Three of these link a shaker's moving table to its fixed frame, so that the table circles without turning; 6,000 are needed a year. Each joins two 608 ball bearings (bore 8 mm, inner ring 12.5 mm outside, 7 mm wide) on parallel axes 1 mm apart, within 0.04 mm, with the lower bearing's top face at z = 0 and the upper one's underside at z = 21. It turns at up to 1,500 rpm and is pulled lengthwise with up to 45 N, which must pass through the inner rings alone; washers that hold the outer rings come to 9.8 mm from each bearing's axis.

The two journals and their 1 mm offset are what matter, so the crank is turned: one end from bar, the other in jaws bored off centre by the throw. Free-cutting steel suits 6,000 a year and the low load.

The journals are 7.99 mm, so the bearings slide on by hand. They are 6.7 mm long in a 7 mm bearing, which lets an M5 end screw clamp the inner ring and not bottom on the journal. Collars of 11 mm, 1 mm high, touch only the 12.5 mm inner ring. Round the M5 thread the journal's section is 30 mm²: 45 / 30 = 1.5 MPa.

The 14 mm body stays within 8 mm of either axis and clears the washers by 1.8 mm. Two flats, 12 mm apart, on its upper half take a spanner, because the crank would otherwise spin while its screws are tightened.

CAD program (build123d, mm):

```python
"""Crank. Idler crank; z = 0 is the shoulder on the lower bearing."""

from build123d import *

THROW = 1
CRANK_BEARING = (8, 12.5, 22)
CRANK_JOURNAL = CRANK_BEARING[0] - 0.01
CRANK_D, COLLAR_D, COLLAR_H, JOURNAL_L, CRANK_H, CRANK_TAP = 14, 11, 1, 6.7, 21, 10
FLATS, FLATS_Z = 12, 10  # for a spanner
UP = (Align.CENTER, Align.CENTER, Align.MIN)
DOWN = (Align.CENTER, Align.CENTER, Align.MAX)
FLIP = Rot(180, 0, 0)


def bore(d, h):
    """A plain hole from the place, h upward (downward, if negative)."""
    Cylinder(d / 2, abs(h), align=UP if h > 0 else DOWN, mode=Mode.SUBTRACT)


with BuildPart() as crank:
    with Locations((0, 0, COLLAR_H)):
        Cylinder(CRANK_D / 2, CRANK_H - 2 * COLLAR_H, align=UP)
    for end in (FLIP, Pos(0, -THROW, CRANK_H)):
        with Locations(end):
            Cylinder(COLLAR_D / 2, COLLAR_H, align=DOWN)
            Cylinder(CRANK_JOURNAL / 2, JOURNAL_L, align=UP)
    with Locations((0, 0, FLATS_Z)), GridLocations(FLATS + 2, 0, 2, 1):
        Box(2, CRANK_D, CRANK_H, align=UP, mode=Mode.SUBTRACT)
    ends = crank.edges().group_by(Axis.Z)
    chamfer(ends[0] + ends[-1], 0.4)
    with Locations(FLIP, Pos(0, -THROW, CRANK_H)), Locations((0, 0, JOURNAL_L)):
        bore(5, -CRANK_TAP)

result = crank.part
```
